Users level a viscometer by a small round bubble on the front ledge of its plastic housing. This part holds the bubble level in the ledge and sets it square to the measuring axis.

- Level: bought, 9 mm across and 6 mm high, flat underneath, glued in. Its top should stand about 1 mm proud of this part.
- Ledge: 2.5 mm thick plastic with a 10.5 mm through hole. Round the hole is a 13 mm spot face, machined square to the measuring axis. This part is glued there.
- The ledge itself slopes with the mould's draft and can't be used as a reference.
- No load but wiping with water or ethanol; it is in plain view.
- 1,500 a year.

What counts is that the level's floor is parallel to the spot face. A turned ring gives both faces about one axis, and stainless 303 keeps its looks under wiping without a coating.

A flange 12.5 mm across and 0.6 mm thick lies inside the 13 mm spot face and overlaps the hole by 1 mm all round. That is the seat. The body below is 10.3 mm, loose in the 10.5 mm hole, so the hole cannot tilt the ring.

The pocket is 9.1 mm across and 5 mm deep from the flange's top, so the 6 mm level stands 1 mm proud. This leaves a wall of 0.6 mm. The floor is 1 mm thick with a 6 mm opening, which leaves a ledge about 1.5 mm wide for the level and lets air out as it is pressed into the glue.

The model, in build123d:

```python
"""Level ring."""

from build123d import *

LOOSE = 0.2
LEVEL_D = 9
LEVEL_H = 6
LEVEL_HOLE = 10.5
LEVEL_FLANGE = 12.5
LEVEL_RIM = 0.6
LEVEL_VENT = 6
LEVEL_SEAT, LEVEL_FLOOR = LEVEL_D + 0.1, LEVEL_RIM + 1 - LEVEL_H


def turned(*outline):
    """Revolves an outline of (diameter, z) points into the part being built."""
    revolve(Face(Wire.make_polygon([(d / 2, 0, z) for d, z in outline])), Axis.Z)


d, floor = LEVEL_HOLE - LOOSE, LEVEL_FLOOR
with BuildPart() as ring:
    turned((LEVEL_VENT, floor - 1), (d, floor - 1), (d, 0), (LEVEL_FLANGE, 0), (LEVEL_FLANGE, LEVEL_RIM), (LEVEL_SEAT, LEVEL_RIM), (LEVEL_SEAT, floor), (LEVEL_VENT, floor))

result = ring.part
```
